20,000 a year of this: the front and both sides of a cap box that hangs on a cart's corner post, below a bottle opener.

Heights are from the box's bottom, depths from the post's face. The box's back and bottom are one 0.6 mm sheet, to be spot welded inside this piece. It offers side laps, 58.8 mm over their outsides, reaching 11 mm out from the post, between 4 and 116 mm up. It also has a front lap 11 mm high whose outer face is 59.4 mm out.

The box has to keep 24 crown caps, 32 mm across and 6 mm high, thrown in loose. Bottles swing down over it as they're opened, so stay under 110 mm high at the front; at the post 130 mm is free. Hands reach for this box, and it gets beer and rain.

Three plain walls from one strip: 0.6 mm 430 stainless, blanked in a progressive die, with both sides folded up in one station. The edges are brushed, since hands lift the box here, and the piece is passivated.

It is 60 mm wide outside, so the back's laps just fit between its sides. The sides are 60 mm deep and run right to the post.

At the front it is 100 mm high, which keeps out of the bottle's way. From there the sides climb to 122 mm at the post, so a cap that drops close to the post still lands inside. The first 3 mm of each side stay level, which puts the start of the slope beyond the bend.

Up to the front edge the box holds 340 ml. A cap fills about 4.8 ml; lying loose it needs twice that, so 24 caps take some 230 ml.

The model, in CadQuery:

```python
"""Catcher front. Front and sides; y runs from the front toward the post."""

import cadquery as cq

BEND_R = 1  # inside every fold, except those of the brackets and collars
CATCHER_W = 60
CATCHER_D = 60
CATCHER_BACK = 122
CATCHER_FRONT = 100
CATCHER_T = 0.6
CATCHER_LAND = 3


inside = (
    cq.Workplane("XY", origin=(0, CATCHER_T, 0))
    .box(CATCHER_W - 2 * CATCHER_T, CATCHER_D, CATCHER_BACK, centered=(True, False, False))
    .edges("|Z and <Y")
    .fillet(BEND_R)
)

front = (
    cq.Workplane("YZ")
    .polyline([(0, 0), (CATCHER_D, 0), (CATCHER_D, CATCHER_BACK), (CATCHER_LAND, CATCHER_FRONT), (0, CATCHER_FRONT)])
    .close()
    .extrude(CATCHER_W / 2, both=True)
    .edges("|Z and <Y")
    .fillet(BEND_R + CATCHER_T)
    .cut(inside)
)

result = front
```
